Datum: middle fork's tip, on the fork's mid-plane; y runs rearwards, z up, in mm.
- One phase of a 690 V busbar: takes 63 A in at one breaker and shares it among five, 45 apart. It may lose 2.3 W.
- Terminals: M4 screws, axes at z 4. Two busbars' forks share a 3 mm clamp.
- Other phases' forks come within 9.55 of each fork's centreline. Their spines stand at y 2.1 and 6.25, above z 24.5. Plastic dividers between the spines hang from the roof to z 19.3, the nearer one at y 7.05 to 8.1. Air needed: 5.5.
- Housing: exits at z 14 run from y 0.41 to 2.59, at least 4.3 free each side of the centreline. Floor behind them z 15; rear wall y 11.5. An apron in front of each neck hangs to z 11.7, its back there at y 0.25.
- Supports at z 24.5 under y 10.4; roof at z 32.8. Ribs there leave 1.4, every 22.5.
- A wedge in the roof, 1.6 wide at z 32.7 and ending at z 31.6, locates the part at mid-length.
- Pushed on with 16.7 N per fork; short-circuit side force 3.1 N/mm.
- 50,000 a year.

Two forks in a 3 mm clamp fix the strip at 1.5 mm. Half-hard copper ETP, blanked and then cranked, makes the whole phase without a joint.

Forks 7.9 mm wide keep 5.6 mm of air to their neighbours, and the 4.8 mm slot clears the screw by 0.4 mm a side. The necks are 5 mm wide. They lean back 15 degrees through the exits, then run level at z 15.9. Their upper face is 7.85 mm below the other spines.

That crank is the weak place: 16.7 N × 10.4 mm / 1.875 mm³ = 93 MPa, against a yield of 200 MPa. Bends have a 1.2 mm inside radius.

The spine is 185 × 8.2 mm, or 12.3 mm². With its necks it has about 0.47 milliohm when warm, so 63 A loses 1.9 W. A notch 1.5 mm wide and 2 mm deep takes the wedge with 0.05 mm of bite a side and clears its tip.

The part in CadQuery (millimetres):

```python
"""Comb L1."""

from math import radians, tan
import cadquery as cq

BREAKERS = 5
BREAKER_PITCH = 45
L1, L2, L3 = (-1, 0, 1)  # poles from left to right; their spines from rear to front
LENGTH, DEPTH, HEIGHT = 221, 14, 34  # for a row of breakers 225 wide
WALL = 1
ROOF = 1.2
TOP_PLAY = 0.1
SKIRT = 0.95
SIDE_GAP = 0.1
CHANNEL_W = 1.6
KEY_W = 1.5
KEY_NOTCH_H = 2
COPPER, NECK_W = 1.5, 5
FORK_W, SLOT_W, SLOT_H = 7.9, 4.8, 6
SHOULDER_Z, NECK_Z, EDGE_R = 5.5, 7.2, 0.75
JOG_Z, JOG_ANGLE = 7.6, 15  # the forks step forward under the aprons
SPINE_H, BEND_R = 8.2, 1.2  # a spine of 12.3 mm2
CRANKS = {L1: (15.9, 90), L2: (15.4, 70)}  # height and angle at which a neck turns back to its spine
JOG_SLOPE = tan(radians(JOG_ANGLE))
MOUTH_D = DEPTH - 2 * WALL
FORK_Y = (COPPER - DEPTH) / 2  # flush with the front, so that a second link, turned round, shares a breaker
ROOF_Z = HEIGHT - ROOF
SPINE_TOP = ROOF_Z - TOP_PLAY
SPINE_L = (BREAKERS - 1) * BREAKER_PITCH + NECK_W
SPINE_PITCH = MOUTH_D / 2 - SIDE_GAP - SKIRT - CHANNEL_W / 2


def neck_line(phase):
    """The corners (y, z) of a comb's middle line, from the fork's tip to the spine's top."""
    step = -phase * SPINE_PITCH - FORK_Y
    if phase in CRANKS:
        knee_z, angle = CRANKS[phase]
        knee_y = (knee_z - JOG_Z) * JOG_SLOPE
        crank = [(knee_y, knee_z), (step, knee_z + (step - knee_y) / tan(radians(angle)))]
    else:
        crank = [(step, JOG_Z + step / JOG_SLOPE)]
    return [(0, 0), (0, JOG_Z), *crank, (step, SPINE_TOP)]


phase = L1

# Cranked strip
middle = cq.Wire.makePolygon([cq.Vector(0, y, z) for y, z in neck_line(phase)]).fillet(BEND_R + COPPER / 2)
strip = cq.Workplane("XY").rect(LENGTH, COPPER).sweep(middle)

# Spine, necks and forks
front = cq.Workplane("XZ", origin=(0, -COPPER, 0))
side = [(FORK_W / 2, 0), (FORK_W / 2, SHOULDER_Z), (NECK_W / 2, NECK_Z), (NECK_W / 2, SPINE_TOP)]
slot = front.slot2D(2 * SLOT_H, SLOT_W, 90).extrude(-DEPTH)
neck = front.polyline(side + [(-x, z) for x, z in reversed(side)]).close().extrude(-DEPTH).cut(slot)
necks = cq.Workplane("XY").rarray(BREAKER_PITCH, 1, BREAKERS, 1).eachpoint(neck.val())
slot_spring_z = SLOT_H - SLOT_W / 2  # where the slots' round ends begin
outline = (
    front.moveTo(0, SPINE_TOP - SPINE_H / 2)
    .rect(SPINE_L, SPINE_H)
    .extrude(-DEPTH)
    .union(necks)
    .edges("|Y")
    .filter(lambda e: abs(e.Center().z - slot_spring_z) > 0.01)
    .fillet(EDGE_R)
)

# Notch for the wedge in the roof
notch = front.moveTo(0, SPINE_TOP).slot2D(2 * KEY_NOTCH_H, KEY_W, 90).extrude(-DEPTH)

result = strip.intersect(outline.cut(notch))
```
